Please design the tube that joins the two end shields of an 80 mm square servo motor, holds its stator core and sheds its heat. Distances run rearwards from the flange face.

- Tube: 9.5 to 121.5 mm, inside the 80 mm square.
- Core: 75.1 mm diameter, from 24.6 to 96 mm, entering from the rear. It must stay tight at 100 °C under 8 N·m.
- Spigots with O-rings: front 73.94 × 5 mm, rear 75.34 × 5.5 mm.
- Four M4 screws at each end, at (22, 36) mm and its quarter turns.
- Rear clocking pin, 1.5 mm, at (−37.4, −16).
- On the +x side, a sealed cap 36 mm wide from 92.5 mm rearwards: M3 screws at y ±14.5, 105.5 mm; M3 earth screw at y 11.5, 114.3 mm; cable slot 12 × 6 mm at y −5, 112.6 mm; M3 core-locking screw at y 9.7, 95 mm.

We need 20,000 a year.

One section serves the whole length, so I extrude it in 6063-T6, saw it and bore it. Relieved corners leave four 51 mm flats, with room beside each relief for an M4 thread.

The core's bore is 75.0 mm, 0.1 mm tight. At 100 °C aluminium outgrows steel by 75 × 11×10⁻⁶ × 80 = 0.07 mm, so 0.03 mm of grip remains. Heated to 150 °C for assembly, the bore opens 0.22 mm and drops over the core.

The front bore is 74 mm, and its step stops the core. The rear bore is 75.4 mm, so the core passes freely. Both mouths have a lead-in for the O-rings.

Under the middle of the cap the wall is only 2.1 mm, but it thickens sideways: at the cap's screws there are 5 mm for the thread. The flats carry fine lengthwise grooves 0.06 mm deep, which would leak under a seal, so the cap's seat is milled 0.2 mm deep.

The part in FreeCAD (millimetres):

```python
"""Housing. z = 0 on the flange face and +z points forward, toward the shaft's tip, so distances rearwards are negative; +x points toward the cap."""

import math
import FreeCAD as App
import Part
from FreeCAD import Vector

FRAME = 80
FLAT_W = 51  # width of each flat between the corner reliefs
CORNER_R = 3.5
RELIEF_R = 8.5
TIE = (22, 36)  # one of the four shield screws, which stand in a pinwheel
PITCH = {2: 0.4, 2.5: 0.45, 3: 0.5, 4: 0.7, 5: 0.8}
HOUSING_FRONT = -9.5
HOUSING_REAR = -121.5
GROOVES = 43  # fine lengthwise grooves on each flat
GROOVE_PITCH = 1
GROOVE_W = 0.8
GROOVE_DEEP = 0.06
FRONT_REGISTER_D = 74
STATOR_D = 75
REAR_REGISTER_D = 75.4
TIE_TAP = 11  # thread depth at each end
PAD_DEEP = 0.2  # milled seat of the power cap
WINDOW, WINDOW_AT = (12, 6), (-5, -112.6)  # slot for the three phase cores, and its (y, z)
EARTH = (11.5, -114.3)  # (y, z) of the earth screw, on a bare spot under the cap
DOWEL = (-37.4, -16)
CORD_LEAD = (0.5, 0.8)  # lead-in for the O-rings: depth, length
UNDERCUT = (2, 0.2)  # relief in the core's bore, at the step that stops the core: width, depth
PIN_D = 1.5
PIN_DEEP = 3
SHEET_T, VARNISH = 0.35, 0.007  # self-bonding varnish, both sides together
SHEETS = 200  # the stacks are made to length, within half a sheet
SHEET_PITCH = SHEET_T + VARNISH
STACK = SHEETS * SHEET_PITCH
STACK_FRONT = -24.6
STACK_REAR = STACK_FRONT - STACK
LOCK = (9.7, STACK_REAR + 1)  # (y, z) of a set screw under the cap, which keys the stack behind a tooth
PAD_X = FRAME / 2 - PAD_DEEP
CAP_FRONT = -92.5
CAP_W = 36
CAP_SCREW = (14.5, -105.5)


def polar(radius, angle):
    return radius * math.cos(math.radians(angle)), radius * math.sin(math.radians(angle))


def turned_by(point, angle):
    c, s = polar(1, angle)
    return (point[0] * c - point[1] * s, point[0] * s + point[1] * c, *point[2:])


def pinwheel(point):
    return [turned_by(point, 90 * k) for k in range(4)]


def lean(height, angle):
    return abs(height) * math.tan(math.radians(angle))


def corner(before, point, after):
    """Where the outline enters, rounds and leaves a corner (x, y) or (x, y, radius)."""
    here = Vector(*point[:2])
    if len(point) < 3:
        return here, here, here
    back = (Vector(*before[:2]) - here).normalize()
    ahead = (Vector(*after[:2]) - here).normalize()
    radius, half = point[2], back.getAngle(ahead) / 2
    reach = radius / math.tan(half)
    middle = here + (back + ahead).normalize() * (radius / math.sin(half) - radius)
    return here + back * reach, middle, here + ahead * reach


def outline(points):
    """A face through corners (x, y) or (x, y, radius)."""
    ends = [corner(points[k - 1], p, points[(k + 1) % len(points)]) for k, p in enumerate(points)]
    edges = []
    for (_, _, left), (enter, middle, leave) in zip(ends[-1:] + ends, ends):
        edges.append(Part.LineSegment(left, enter).toShape())
        if enter != leave:
            edges.append(Part.Arc(enter, middle, leave).toShape())
    return Part.Face(Part.Wire(edges))


def turned(points):
    """Corners (r, z), revolved about z."""
    corners = [Vector(r, 0, z) for r, z in points]
    face = Part.Face(Part.makePolygon(corners + corners[:1]))
    return face.revolve(Vector(0, 0, 0), Vector(0, 0, 1), 360)


def drilled(places, d, start, depth):
    """Blind holes along z from start, with the drill's point under them."""
    point = depth + lean(d / 2, 31)
    hole = turned([(0, start), (d / 2, start), (d / 2, start + depth), (0, start + point)])
    return [hole.translated(Vector(*p)) for p in places]


def tap_drill(size, depth):
    """Diameter and full depth of the hole under a blind thread."""
    return round(size - PITCH[size], 2), depth + 3 * PITCH[size]


def tapped(points, size, start, depth, way):
    """Blind threads along z from start (way: 1 or -1), with the drilled hole and its point under them."""
    core, deep = tap_drill(size, depth)
    corners = [(0, 0), (size / 2, 0), (size / 2, depth), (core / 2, depth), (core / 2, deep), (0, deep + lean(core / 2, 20))]
    hole = turned([(r, start + way * z) for r, z in corners])
    return [hole.translated(Vector(*p)) for p in points]


def cross(across, flat, edge, relief, extra=()):
    """Corners of a square with four corner reliefs; extra: points along each flat."""
    a, b = across / 2, flat / 2
    return [turned_by(p, 90 * k) for k in range(4) for p in [(a, -b, edge), *extra, (a, b, edge), (b, b, relief)]]


def slot(size, at, x, depth):
    """A slot along y, centred on at (y, z), cut from x towards -x."""
    y, z = at
    r = size[1] / 2
    left, right = y - size[0] / 2 + r, y + size[0] / 2 - r
    wire = Part.Wire([
        Part.LineSegment(Vector(x, left, z - r), Vector(x, right, z - r)).toShape(),
        Part.Arc(Vector(x, right, z - r), Vector(x, right + r, z), Vector(x, right, z + r)).toShape(),
        Part.LineSegment(Vector(x, right, z + r), Vector(x, left, z + r)).toShape(),
        Part.Arc(Vector(x, left, z + r), Vector(x, left - r, z), Vector(x, left, z - r)).toShape(),
    ])
    return Part.Face(wire).extrude(Vector(-depth, 0, 0))


TIES = pinwheel(TIE)
CAP_SCREWS = [(side * CAP_SCREW[0], CAP_SCREW[1]) for side in (-1, 1)]  # (y, z)
GROOVE_POINTS = [
    (FRAME / 2 - deep, (k - (GROOVES - 1) / 2) * GROOVE_PITCH + side * GROOVE_W / 2)
    for k in range(GROOVES) for side, deep in ((-1, 0), (0, GROOVE_DEEP), (1, 0))
]
HOUSING_OUTLINE = cross(FRAME, FLAT_W, CORNER_R, RELIEF_R, GROOVE_POINTS)
HOUSING_BORE = [  # from the rear; the stack stops on the step at its front
    (REAR_REGISTER_D / 2 + CORD_LEAD[0], HOUSING_REAR), (REAR_REGISTER_D / 2, HOUSING_REAR + CORD_LEAD[1]), (REAR_REGISTER_D / 2, STACK_REAR - 1),
    (STATOR_D / 2, STACK_REAR), (STATOR_D / 2, STACK_FRONT - UNDERCUT[0]),
    (STATOR_D / 2 + UNDERCUT[1], STACK_FRONT - UNDERCUT[0]), (STATOR_D / 2 + UNDERCUT[1], STACK_FRONT), (FRONT_REGISTER_D / 2, STACK_FRONT),
    (FRONT_REGISTER_D / 2, HOUSING_FRONT - CORD_LEAD[1]), (FRONT_REGISTER_D / 2 + CORD_LEAD[0], HOUSING_FRONT),
]
PAD_W, PAD_FRONT = CAP_W + 1, CAP_FRONT + 0.5

housing = outline(HOUSING_OUTLINE).extrude(Vector(0, 0, HOUSING_FRONT - HOUSING_REAR))
housing.translate(Vector(0, 0, HOUSING_REAR))
housing = housing.cut(turned([(0, HOUSING_REAR), *HOUSING_BORE, (0, HOUSING_FRONT)]))

holes = tapped(TIES, 4, HOUSING_FRONT, TIE_TAP, -1)
holes += tapped(TIES, 4, HOUSING_REAR, TIE_TAP, 1)
holes += drilled([DOWEL], PIN_D, HOUSING_REAR, PIN_DEEP)
housing = housing.cut(holes)

pad_h = 2 * (PAD_FRONT - HOUSING_REAR)
pad = Part.makeBox(PAD_DEEP, PAD_W, pad_h, Vector(PAD_X, -PAD_W / 2, PAD_FRONT - pad_h))
pad = pad.makeFillet(3, [e for e in pad.Edges if e.Length < 1])
housing = housing.cut(pad)

openings = [slot(WINDOW, WINDOW_AT, PAD_X, 8)]
for y, z in [*CAP_SCREWS, LOCK, EARTH]:
    openings.append(Part.makeCylinder(3 / 2, 8, Vector(PAD_X, y, z), Vector(-1, 0, 0)))
housing = housing.cut(openings)

result = housing
Part.show(result)
```
